Each side of a rover carries a battery pod between its wheels. Please design the pod's upright skin, one piece that fits either side; 24 a year.

Datum: chassis side face, midway between the axles; x outboard, y along the rover, z from the pod's underside.
- Pack: x 30 to 160, y −67 to 123, 170 high, 7.8 kg, with at least 75 mm above it for plugs. Allow for 3 g.
- Aluminium back plate: x 0 to 5, y ±135. Its screws, at y ±55, are driven from inside the pod.
- Aluminium floor (3 mm) and top (6 mm) fit inside the skin and reach the back plate.
- Steered tyres reach (127, ±216), (155, ±180), (174, ±165) and (200, ±149). Stay 10 mm clear.
- A charging fitting on the outer face needs a 26 mm cable hole at y 0, z 200, and 4.5 mm holes at y ±60, z 182.

It meets rain, sand and thrown stones.

The tyres set the plan: a flat outer face at x = 216 and two slanted ends that run back towards the chassis. That keeps at least 15 mm from the tyres. The plan is symmetrical, so the same piece serves both sides.

I make it from one strip of 2 mm 5052, about 850 x 263 mm, which rolls and welds well. A moulded shell would need a tool for 24 a year. The holes are laser cut while the strip is flat, then four corners are rolled to 36 mm outside radius.

The back stays open for 236 mm. The floor and top reach through there to the back plate, and a driver gets at its screws. The lips on either side overlap the plate by 17 mm for welding.

At 263 mm high, 84 mm remains above the pack between floor and top. The pack at 3 g weighs only 230 N, so stones and welding decide the thickness. Powder coating follows once the pod is welded.

The part in build123d (millimetres):

```python
"""Pod wall. Here x counts from the rover's middle: the chassis side face, the brief's datum, lies at x = 170."""

from math import cos, radians, sin
from build123d import *

HALF_WIDTH = 170
POD_BACK_T = 5
POD_WALL = 2
POD_IN, POD_OUT, POD_Z, POD_H = HALF_WIDTH + POD_BACK_T, 386, 205, 263
POD_PLAN = [(POD_IN, -233), (POD_OUT, -123), (POD_OUT, 123), (POD_IN, 233)]
POD_R, POD_MOUTH = 36, 118
CHARGE_PORT_D = 26
HOOD, HOOD_Z, HOOD_PITCH, CHARGE_Z = (54, 150, 110), 332, 120, 405
X = Vector(1, 0, 0)
CLEAR = {4: 4.5, 5: 5.5, 6: 6.6, 8: 9, 10: 11}


def circle_of(pcd, count=4, start=45):
    return [(pcd / 2 * cos(radians(start + k * 360 / count)), pcd / 2 * sin(radians(start + k * 360 / count))) for k in range(count)]


def pair_of(pitch, at=(0, 0), turn=0):
    return [(at[0] + x, at[1] + y) for x, y in circle_of(pitch, 2, turn)]


def bar(d, start, way, length, mode=Mode.ADD):
    add(Solid.make_cylinder(d / 2, length, Plane(start, z_dir=way)), mode=mode)


def slab(width, depth, z0, z1, at=(0, 0), r=0, mode=Mode.ADD):
    with BuildSketch(Plane.XY.offset(z0)) as plan:
        with Locations(at):
            RectangleRounded(width, depth, r) if r else Rectangle(width, depth)
    extrude(plan.sketch, z1 - z0, mode=mode)


def pod_plan(inset=0):
    with BuildSketch() as plan:
        Polygon(*POD_PLAN, align=None)
        fillet(plan.vertices(), POD_R)
        if inset:
            offset(amount=-inset)
    return plan.sketch


outside, inside = pod_plan(), pod_plan(POD_WALL)
with BuildPart() as wall:
    extrude(outside, POD_H)
    extrude(inside, POD_H, mode=Mode.SUBTRACT)
    slab(4 * POD_WALL, 2 * POD_MOUTH, 0, POD_H, (POD_IN, 0), mode=Mode.SUBTRACT)
    bar(CHARGE_PORT_D, (POD_OUT, 0, CHARGE_Z - POD_Z), -X, POD_WALL, Mode.SUBTRACT)
    for y, z in pair_of(HOOD_PITCH, (0, HOOD_Z + HOOD[2] / 2 - POD_Z)):
        bar(CLEAR[4], (POD_OUT, y, z), -X, POD_WALL, Mode.SUBTRACT)

result = wall.part
```
